Each wing of our micro robot swings on a bare polyimide film. The lower end of that film needs an anchor on the body: a flat tab made of two equal faces with the film between them. You are designing the face; 80 a year.

Heights are below the stroke axis, lengths forward from the front of the body's head rib.
- Film: 2.0 mm wide, its middle at 1.12 mm. It must be free down to 0.19 mm and held below that.
- Rib: 0.16 mm thick, its top edge at 0.35 mm. The tab should find its height and its place lengthwise on it.
- End plate: from 2.22 to 2.38 mm, with a slot for a tongue reaching from 0.19 to 0.69 mm.
- The body's side runs along the outer face of the tab, for bonding.

The film pulls and pushes with up to 71 mN, by estimate. The tab slides in from the head.

The tab has to locate itself, because it is too small to measure into place reliably. The face is a strip of 0.06 mm phenolic laminate, 0.5 mm high and 3.02 mm long, with its top edge where the free film begins.

At the rear the lower part is cut away and leaves an ear 0.16 mm high. The ear rests on the rib's top edge and sets the height; the shoulder under it meets the rib's front and sets the length. A relief in that inside corner lets both edges seat. It is cut mostly into the shoulder, with its middle 0.02 mm forward of the shoulder and 0.08 mm below the ear's lower edge. That leaves the ear 0.14 mm of the rib's 0.16 mm to rest on, and the shoulder 0.17 mm to meet the rib's front. With its middle 0.06 mm behind the shoulder and 0.06 mm below the ear, the same relief would leave the ear only 0.03 mm, at the rear of the rib's top edge; if that edge were rounded or chipped by more than that, the rib could enter the relief and the tab would sit too low. At the other end the strip passes through the end plate and stands out 0.24 mm. Both ends have 0.06 mm chamfers to lead them in.

The film is bonded over 2.0 by 0.5 mm on each face, so 71 mN makes only 0.04 MPa in the adhesive.

The face is slotted in a larger sheet, pressed to the film on dowels and then cut out by laser, so the edge at the hinge stays in line with its partner.

CAD program (FreeCAD, mm):

```python
"""Ground face. One face of the ground tab, bonded inside the body's side: its ear rests on the head rib, its shoulder meets it, and its end enters the end plate.

x runs forward from the film's middle, 1.12 mm ahead of the rib's front; y runs up from the tab's lower edge, 0.69 mm below the stroke axis.
"""

import math

import FreeCAD as App
import Part
from FreeCAD import Vector

FRAME_T = 0.16
FACE_T = 0.06  # each face of the tab
LEAD_IN = 0.06  # on the end of a tenon
CORNER_R = 0.09  # inside corners, a little over half the kerf
RELIEF_IN, RELIEF_DOWN = 0.02, 0.08  # middle of the relief, forward of the shoulder and below the ear, to spare the ear's seat
STROKE_Z = 2.05
STRIP_Y = 11.7
STROKE_GAP = 0.38
HEAD_Y = 12.8
LEDGE_Z = STROKE_Z - STROKE_GAP / 2  # the tab's top edge, where the free film begins
TENON_H, TENON_PROUD = 0.5, 0.24
HEAD_RIB_Y = 10.5
RIB_Z = 1.2
RIB_H = 1.0

shoulder, ear_z = HEAD_RIB_Y + FRAME_T / 2 - STRIP_Y, RIB_Z + RIB_H / 2 - (LEDGE_Z - TENON_H)
rear, front = shoulder - FRAME_T - TENON_PROUD, HEAD_Y + FRAME_T + TENON_PROUD - STRIP_Y

# the relief runs from the ear's seat round to the shoulder
relief_x, relief_y = shoulder + RELIEF_IN, ear_z - RELIEF_DOWN
relief_low = Vector(shoulder, relief_y - math.sqrt(CORNER_R**2 - RELIEF_IN**2), 0)
relief_top = Vector(relief_x - math.sqrt(CORNER_R**2 - RELIEF_DOWN**2), ear_z, 0)
relief = Part.Arc(relief_top, Vector(relief_x + CORNER_R, relief_y, 0), relief_low).toShape()

outline = Part.makePolygon([
    relief_low,
    Vector(shoulder, 0, 0),
    Vector(front - LEAD_IN, 0, 0),
    Vector(front, LEAD_IN, 0),
    Vector(front, TENON_H - LEAD_IN, 0),
    Vector(front - LEAD_IN, TENON_H, 0),
    Vector(rear + LEAD_IN, TENON_H, 0),
    Vector(rear, TENON_H - LEAD_IN, 0),
    Vector(rear, ear_z + LEAD_IN, 0),
    Vector(rear + LEAD_IN, ear_z, 0),
    relief_top,
])
plan = Part.Face(Part.Wire(outline.Edges + [relief]))
tab = plan.extrude(Vector(0, 0, FACE_T))

result = tab
Part.show(result)
```
